A small camera head tilts under a quadcopter's nose, and this bracket holds its left side and takes the reaction of the servo inside it. From the tilt axis and the head's middle plane, the bracket bolts up against a face 38.1 mm above by two M3 screws that come from above, 20 mm out, at 0 and 18 mm aft. The servo's horn must be held still: its inner face is 19.3 mm out, it is 2 mm thick, with a 7.6 mm hub and an arm 5 mm wide reaching 16.5 mm upward, and an M2.5 screw enters on the axis from outside. The head is 30.6 mm wide and sweeps a radius of 31.1 mm, the nose leaves room out to 24.3 mm, the servo stalls at 0.12 N m, and 150 brackets a year are required.

Holding the horn by its shape is safer than by one screw. I sink a pocket of its outline, 2 mm deep with 0.15 mm of play, into the inner face. At stall the horn presses on the pocket with about 9 N at 14 mm from the axis, and the M2.5 screw only keeps it in. The screw's head is countersunk, so the outer face stays flat.

The cheek is 4.7 mm thick and 12.8 wide, from 19.3 to 24 mm out, which leaves 0.3 mm to the nose. At its top it turns into a foot 6 mm thick that reaches back under both screws, with holes 4 mm wide and 5 mm deep for melted-in inserts. The foot comes in to 16 mm, 0.7 mm beside the head, and its underside is 1 mm above the head's sweep.

Printed in ABS on its outer face, the pocket opens upward and needs no support.

CAD program (CadQuery, mm):

```python
"""Drive cheek."""

import cadquery as cq

M25_CLEAR = 2.9
M3_INSERT = 4
INSERT_HOLE_L = 5
M25_SINK = 5.6
LEAD_IN = 0.3
ROOF = 101.4
TILT_Z = 63.3
CHEEK_X, CHEEK_W, CHEEK_DROP = (19.3, 24), 12.8, 8
FOOT_X, FOOT_T, FOOT_SCREWS = 16, 6, (0, 18)
HORN_HUB, HORN_W, HORN_L, HORN_T = 7.6, 5, 14, 2


def horn_pocket(play):
    return (
        cq.Workplane("YZ", origin=(CHEEK_X[0], 0, 0))
        .circle(HORN_HUB / 2 + play)
        .extrude(HORN_T)
        .center(0, HORN_L / 2)
        .slot2D(HORN_L + HORN_W + 2 * play, HORN_W + 2 * play, 90)
        .extrude(HORN_T)
    )


def cheek():
    top, (inner, outer) = ROOF - TILT_Z, CHEEK_X
    foot = cq.Workplane("XY", origin=(FOOT_X, -CHEEK_W / 2, top - FOOT_T)).box(
        outer - FOOT_X, CHEEK_W / 2 + FOOT_SCREWS[1] + 4.5, FOOT_T, centered=False
    )
    return (
        cq.Workplane("XY", origin=(inner, -CHEEK_W / 2, -CHEEK_DROP))
        .box(outer - inner, CHEEK_W, top + CHEEK_DROP, centered=False)
        .edges("|X and <Z")
        .fillet(4)
        .union(foot)
        .faces(">Z")
        .workplane(origin=(0, 0, top))
        .pushPoints([((FOOT_X + outer) / 2, y) for y in FOOT_SCREWS])
        .cskHole(M3_INSERT, M3_INSERT + 2 * LEAD_IN, 90, depth=INSERT_HOLE_L)
    )


result = (
    cheek()
    .cut(horn_pocket(0.15))
    .faces(">X")
    .workplane(origin=(CHEEK_X[1], 0, 0))
    .pushPoints([(0, 0)])
    .cskHole(M25_CLEAR, M25_SINK, 90)
)
```
